We need 300 a year of a frame that fixes a drone's rear lift motor and its controller to the boom tube.

Datum: the motor's axis is z, up; the tube's axis is y, toward the wing.

- Tube: 22 mm diameter, ending well beyond the frame both ways, with a pin hole for a 2 mm pin in its underside at y 0.
- Motor plate: 44 x 54 mm, corners 10 mm, underside at z 12, M3 threads at x ±16.5, y ±20.5. Screws come from below, and their clamping force must not rest on plastic. The motor's own four M3 screws, at x and y ±8.8, have their heads under the plate, 5.7 mm across and 1.65 mm deep.
- Controller: hangs below with its mounting face at z -17.5, holes at y 42.5 and 99.5 for 2.2 mm tapping screws.
- Fairing shell, 0.95 mm thick, in an upper and a lower half that meet at the height of the tube's axis. Inside, a strip 12 mm wide and 0.5 mm thick laps the joint on each side. Outside at y 35: half width 35, 29 up, 26 down. At y -35: 33, 28 and 25.
- Motor leads and power leads must pass beside the tube.
- Peak thrust 45 N up, peak torque 0.9 N m. Open to the weather.

Thrust and torque both end in the tube, so the frame is first of all a sleeve on it: 25 mm outside, 22.25 mm bore, 140.5 mm long, glued on. A 2 mm pin at y = 0 sets the motor upright. The length carries both the motor and the controller, which keeps their positions true to each other.

Two cross pads, 10 mm deep, reach out to the plate's four screws. Each screw has a 6.2 mm hole for a 6 mm aluminium spacer, which takes the clamping force. The top of the sleeve is cut away between the pads and between the controller's posts, to save weight and to clear the heads of the motor's own screws.

Two posts, 7 mm across, hold the controller. At y = ±35, rings 2 mm thick support the shell, each on a narrow upright spoke, so the leads pass on both sides.

Sintered PA12 suits these crossing shapes without a tool.

The model, in CadQuery:

```python
"""Rear nacelle frame."""

import math
import cadquery as cq

BOOM_SKIN = 0.95  # a boom's shells only fair its tube
BOND = 0.05  # glue line
DRAFT = math.tan(math.radians(1.5))
BOOM_STRIP_W = 12
STRIP_T = 0.5
SLIP = 0.2  # play of tabs in slots and of tubes in holes
PRINT_PLAY, LEAD_IN = 0.25, 0.6  # round what is bonded into sintered nylon, or turns in it; chamfer at a socket's mouth
SMALL_PILOT = 1.8
DOWEL_L = 6
DOWEL_HOLE = 2.1
ROTOR_Y = 430
BOOM_ROWS = (  # the fairing: place along the boom (this motor stands at 430, the wing round 0), half width, height above and below the tube's axis, fullness above and below (2 is an ellipse)
    (-499, 3, 3, 3, 2, 2), (-496, 9, 8, 8, 2, 2), (-489, 18, 16, 14, 2.1, 2.1), (-478, 27, 23, 19, 2.3, 2.3), (-460, 34, 28, 24, 2.7, 2.6),
    (-430, 38, 30, 26, 3, 2.6), (-395, 35, 29, 26, 2.9, 2.6), (-350, 28, 25, 25, 2.6, 2.6), (-290, 25, 23, 24, 2.5, 2.6),
    (-200, 25, 23, 23, 2.5, 2.5), (-100, 25, 24, 23, 2.5, 2.5), (100, 25, 24, 23, 2.5, 2.5), (200, 24, 23, 23, 2.5, 2.5),
    (290, 24, 23, 24, 2.5, 2.6), (350, 27, 25, 25, 2.6, 2.6), (395, 35, 29, 26, 2.9, 2.6), (430, 37, 30, 26, 3, 2.6),
    (465, 33, 28, 25, 2.6, 2.6), (505, 22, 21, 19, 2.2, 2.2), (545, 16, 15, 15, 2, 2), (592, 14, 14, 14, 2, 2))
TUBE_D = 22
SOCKET_D = 25
SEAT_SIZE = (44, 54)
SEAT_Z = 12
SEAT_SCREWS = (33, 41)
SEAT_CORNER = 10
SPACER_D = 6
SPACER_L = 10
ESC_AT = 71
ESC_EARS = 57
ESC_Z = -17.5
FORMER_Y = 35
FORMER_T = 2
FORMER_RIM = 3
DOWEL_R = 14.5


def between(rows, at):
    """The sizes at a place between rows, on smooth curves that never overshoot them; straight on beyond the ends."""
    k = min(max(sum(row[0] <= at for row in rows) - 1, 0), len(rows) - 2)
    steps = [b[0] - a[0] for a, b in zip(rows, rows[1:])]
    h, t, sizes = steps[k], (at - rows[k][0]) / steps[k], []
    for i in range(1, len(rows[0])):
        rates = [(b[i] - a[i]) / step for a, b, step in zip(rows, rows[1:], steps)]
        inner = [3 * (g + j) / ((2 * j + g) / p + (j + 2 * g) / q) if p * q > 0 else 0 for p, q, g, j in zip(rates, rates[1:], steps, steps[1:])]
        slopes = [1.5 * rates[0] - inner[0] / 2, *inner, 1.5 * rates[-1] - inner[-1] / 2]
        a, b, p, q = rows[k][i], rows[k + 1][i], slopes[k] * h, slopes[k + 1] * h
        sizes.append(a + p * t if t < 0 else b + q * (t - 1) if t > 1 else (1 + 2 * t) * (1 - t) ** 2 * a + t * (1 - t) ** 2 * p + t * t * (3 - 2 * t) * b + t * t * (t - 1) * q)
    return sizes


def hull_point(y, s, side):
    """A point of the upper (side 1) or lower half of the fairing; s runs from +x (0) over the crown to -x (1)."""
    wide, up, down, full_up, full_down = between(BOOM_ROWS, y)
    high, n = (up, full_up) if side > 0 else (down, full_down)
    c, d = math.cos(math.pi * s), math.sin(math.pi * s)
    r = (abs(c) ** n + abs(d) ** n) ** (-1 / n)
    return cq.Vector((wide - DRAFT * high * r * d) * r * c, y, side * high * r * d)


def normal(y, s, side, step=1e-3):
    along = hull_point(y + step, s, side) - hull_point(y - step, s, side)
    return along.cross(hull_point(y, s + step, side) - hull_point(y, s - step, side)).normalized() * side


def under(y, s, side, depth):
    """The point of the same section that lies so deep under the surface."""
    n = normal(y, s, side)
    flat = cq.Vector(n.x, 0, n.z)
    return hull_point(y, s, side) - flat * (depth / flat.dot(flat))


def hull_line(y, side, depth):
    return [under(y, k / 20, side, depth) for k in range(21)]


def strip_edge(y, depth):
    """The x of the edge of the strip across the joint of the shells, so deep under the outside."""
    return min(under(y, math.asin(BOOM_STRIP_W / 2 / high) / math.pi, side, depth).x
               for side, high in zip((1, -1), between(BOOM_ROWS, y)[1:3]))


def former_outline(y, at, deeper=0):
    """The face (x, z) of a frame that lies against both shells, or so much deeper."""
    halves, depth = [], BOOM_SKIN + 2 * BOND + deeper
    for side in (1, -1):
        faces = zip(hull_line(y - FORMER_T / 2, side, depth), hull_line(y + FORMER_T / 2, side, depth))
        halves.append([min(((p.x, p.z) for p in pair), key=lambda p: math.hypot(*p)) for pair in faces])
    joint = min(halves[0][0][0], halves[1][0][0])
    upper = [(joint, 0), *halves[0][1:-1], (-joint, 0)]
    lower = [(-joint, 0), *halves[1][-2:0:-1], (joint, 0)]
    return (
        cq.Workplane("XZ", origin=(0, at, 0))
        .spline(upper, parameters=list(range(len(upper))))
        .spline(lower, parameters=list(range(len(lower))))
        .close()
    )


def boom_former(y, at):
    """A ring on an upright spoke for the boom's station y, standing at y = at; the leads pass beside the tube."""
    # a flat on each side passes the strip
    half = min(strip_edge(y + way * FORMER_T / 2, BOOM_SKIN + 2 * BOND + STRIP_T) for way in (1, -1)) - SLIP
    middle = cq.Workplane("XY", origin=(0, at, 0))
    opening = (
        former_outline(y, at, FORMER_RIM).extrude(FORMER_T / 2)
        .cut(middle.box(2 * FORMER_RIM, 2 * FORMER_T, 100))
    )
    return (
        former_outline(y, at).extrude(FORMER_T / 2)
        .intersect(middle.box(2 * half, 2 * FORMER_T, 400))
        .cut(opening)
        .mirror("XZ", (0, at, 0), union=True)
    )


def tube_bore(start, end):
    """The bore for the boom's tube, with a chamfer at each mouth."""
    r, lead = (TUBE_D + PRINT_PLAY) / 2, LEAD_IN * 2 / 3
    return (
        cq.Workplane("XY")
        .polyline([(0, start - 1), (r + lead + 1, start - 1), (r, start + lead),
                   (r, end - lead), (r + lead + 1, end + 1), (0, end + 1)])
        .close()
        .revolve(360, (0, 0, 0), (0, 1, 0))
    )


way = 1

ears = [ESC_AT + side * ESC_EARS / 2 for side in (-1, 1)]
start, end = -FORMER_Y - FORMER_T / 2, ears[1] + 5
seat = cq.Workplane("XY", origin=(0, 0, SEAT_Z))
ear_faces = cq.Workplane("XY", origin=(0, 0, ESC_Z)).pushPoints([(0, y) for y in ears])
dowel_face = cq.Workplane("XY", origin=(0, 0, -DOWEL_R))

frame = cq.Workplane("XZ", origin=(0, end, 0)).circle(SOCKET_D / 2).extrude(end - start)
frame = frame.union(
    seat.rarray(1, SEAT_SCREWS[1], 1, 2)
    .slot2D(SEAT_SCREWS[0] + SPACER_D + 3.6, SPACER_D + 3.6)
    .extrude(-SPACER_L)
)
frame = frame.union(ear_faces.circle(7 / 2).extrude(-ESC_Z - TUBE_D / 2))
for y in (FORMER_Y, -FORMER_Y):
    frame = frame.union(boom_former(way * (ROTOR_Y - y), y))

# the dowel clocks and places the frame on the tube
frame = frame.union(dowel_face.circle(6 / 2).extrude(DOWEL_R - TUBE_D / 2))
frame = frame.cut(tube_bore(start, end))
frame = frame.cut(dowel_face.circle(DOWEL_HOLE / 2).extrude(DOWEL_L))

frame = frame.cut(
    seat.rect(*[size + 2 for size in SEAT_SIZE]).extrude(5)
    .edges("|Z").fillet(SEAT_CORNER)
)
for y, long in ((0, SEAT_SCREWS[1] - 12), (ESC_AT, ESC_EARS - 12)):  # open on top, for the motor's screws and for lightness
    frame = frame.cut(
        cq.Workplane("XY", origin=(0, y, 0))
        .box(2 * SOCKET_D, long, SOCKET_D, centered=(True, True, False))
    )
frame = frame.cut(seat.rarray(*SEAT_SCREWS, 2, 2).circle((SPACER_D + SLIP) / 2).extrude(-SPACER_L))
frame = frame.cut(ear_faces.circle(SMALL_PILOT / 2).extrude(5.6))

result = frame
```
